A tap-off box must not reach live busbars with its latch shut, nor be pulled off them while latched; this piece, turned 45° by an upright shaft, 10 mm in diameter with flats 8 mm apart, does both. From the shaft's axis toward the trunking and down from the rail's top, a 2 mm cheek stands at 47 to 49 mm with a slot for the piece from 5.5 to 12.2 mm down, the 3 mm thick rail begins at 69.5 mm, and the trunking's body begins at 94.5 mm, with 170 mm free below the rail's top. The plug touches live bars in the last 40 mm or so of its travel, the whole box, some 300 N, may land on the shut latch, and 2,000 are made a year for indoor use.

Two shapes are needed: an arm behind the rail, and a leg that lands on the rail early if the latch is shut too soon. One strip of 5 mm S355, laser-cut and bent once to a 10 mm inside radius, gives both. The arm reaches 93 mm, 1.5 mm short of the trunking's body. The leg ends 145 mm below the rail's top, so a latched box stops 145 mm from home, far before the last 40 mm.

The box's weight on the leg bends the arm over the cheek's slot: 300 N x 41.5 mm on a 16 x 5 mm section is about 190 MPa.

The arm is offset, 13 mm to one side of the axis and 3 mm to the other. Turned by 45°, its outer corner then lies 67.9 mm from the axis and clears the rail by 1.6 mm. Centred, it would reach 71.4 mm and foul the rail. The hole has flats to match the shaft. The piece is tumbled and zinc-plated.

The part in build123d (millimetres):

```python
"""Latch tongue. Lies behind the trunking's rail, so that the box cannot be pulled off. Its leg is nearly as deep as the cheeks:
a latched box stops short of the live bars however it is tilted, and the latch turns home only on a seated one.
The origin is on the shaft's axis at the arm's underside, 11 mm below the rail's top; z points up, the trunking lies toward -y, and the latch opens toward -x.
LATCH_Z and LATCH_LEG_Z are heights above the cheeks' feet, which lie 153 mm below the rail's top"""

from build123d import *

LATCH_Z = 142
LATCH_TONGUE_X, LATCH_TONGUE_L, LATCH_TONGUE_T = (-13, 3), 93, 5
LATCH_LEG_Z, LATCH_LEG_R = 8, 10
SHAFT_D = 10
SHAFT_FLATS = 8
ADD, CUT, KEEP = Mode.ADD, Mode.SUBTRACT, Mode.INTERSECT
WAY = {"X": (1, 0, 0), "Y": (0, 1, 0), "Z": (0, 0, 1)}
UP = (Align.CENTER, Align.CENTER, Align.MIN)


def square_to(axis, at):
    return {"X": Plane.YZ.offset(at), "Y": Plane.XZ.offset(-at), "Z": Plane.XY.offset(at)}[axis]


def prism(axis, points, span, radii=(), mode=ADD):
    """An outline with a radius at each corner, extruded along the axis."""
    with BuildSketch(square_to(axis, min(span))) as outline:
        Polygon(*points, align=None)
        for point, radius in zip(points, radii):
            if radius:
                fillet(outline.vertices().sort_by_distance((*point, 0))[0], radius)
    extrude(outline.sketch, abs(span[1] - span[0]), dir=WAY[axis], mode=mode)


def strip(axis, points, span, thick, radius=None):
    """Bent sheet: the middle of its thickness runs through the points."""
    radius, ends = radius or thick, [Vector(p) for p in points]
    ways = [(b - a).normalized() for a, b in zip(ends, ends[1:])]
    sides = {1: [], -1: []}
    for point, a, b in zip(ends, [ways[0], *ways], [*ways, ways[-1]]):
        mitre, turn = Vector(-a.Y - b.Y, a.X + b.X) * (thick / 2 / (1 + a.dot(b))), a.cross(b).Z
        for side, edge in sides.items():
            at = point + mitre * side
            edge.append(((at.X, at.Y), 0 if abs(turn) < 1e-9 else radius + thick * (turn * side < 0)))
    outline, radii = zip(*sides[-1], *reversed(sides[1]))
    prism(axis, outline, span, radii)


def flatted_hole(z):
    """Takes an end of the latch shaft."""
    with BuildSketch(Plane.XY.offset(z[0])) as hole:
        Circle(SHAFT_D / 2 + 0.1)
        Rectangle(SHAFT_FLATS + 0.2, 2 * SHAFT_D, mode=KEEP)
    extrude(hole.sketch, z[1] - z[0], mode=CUT)


mid = LATCH_TONGUE_T / 2
with BuildPart() as tongue:
    Cylinder(-LATCH_TONGUE_X[0], LATCH_TONGUE_T, align=UP)
    strip("X", [(0, mid), (mid - LATCH_TONGUE_L, mid), (mid - LATCH_TONGUE_L, LATCH_LEG_Z - LATCH_Z)], LATCH_TONGUE_X, LATCH_TONGUE_T, LATCH_LEG_R)
    flatted_hole((0, LATCH_TONGUE_T))

result = tongue.part
```
